- Covers the window through which a fitter sets and greases gears inside a robot's forearm.
- Datum: centre of the window, x along the forearm, y across.
- Window: 72 mm in x, 104 mm in y, in a milled pad of 110 × 150 mm.
- M6 threads in the pad at (±43, ±63).
- A rubber gasket, 1.2 mm thick when squeezed, lies between plate and pad.
- Grease inside without pressure, water spray outside.
- Opened at service by hand tools.
- 100 a year.

There is no pressure to hold, only a gasket to press evenly between screws 86 and 126 mm apart. A flat 3 mm plate is too weak for that. Squeezing the gasket from 1.5 to 1.2 mm takes about 1 MPa, or 32 N/mm along the two long sides together; under that it would bow 2.1 mm between the screws, against 0.3 mm of squeeze, so the gasket would stay loose at the middle of the long sides and let spray in. The plate is therefore 10 mm thick, which cuts the bow to 0.06 mm. Its M6 × 20 screws pass plate and gasket and reach 8.8 mm into the threads.

At 104 × 144 mm it covers the window by 16 mm along the forearm and 20 mm across, and stays 3 mm inside the pad's edge all round. Four 6.6 mm holes match the threads, and the corners are rounded to 6 mm.

Mild steel, laser-cut and tumbled, is the cheapest way to make it. Paint keeps the spray off. A casting or a folded rim would add work without sealing better than a flat 10 mm plate.

CAD program (FreeCAD, mm):

```python
"""Inspection plate."""

import FreeCAD as App
import Part
from FreeCAD import Vector


def corners(w, h, x=0, y=0):
    return tuple((x + i * w / 2, y + j * h / 2) for i, j in ((-1, -1), (1, -1), (1, 1), (-1, 1)))


CLEARANCE = {3: 3.4, 4: 4.5, 5: 5.5, 6: 6.6, 8: 9, 10: 11, 12: 13.5, 16: 17.5, 20: 22, 24: 26}  # ISO 273

WINDOW_PLATE = (104, 144, 10)  # so thick that it presses the gasket between the screws too
WINDOW_SCREWS = (6, corners(WINDOW_PLATE[0] - 18, WINDOW_PLATE[1] - 18))

width, height, thickness = WINDOW_PLATE
d, points = WINDOW_SCREWS

part = Part.makeBox(width, height, thickness, Vector(-width / 2, -height / 2, 0))
part = part.makeFillet(6, [e for e in part.Edges if e.BoundBox.ZLength > thickness / 2])

holes = [Part.makeCylinder(CLEARANCE[d] / 2, thickness + 2, Vector(x, y, -1)) for x, y in points]
result = part.cut(holes)
Part.show(result)
```
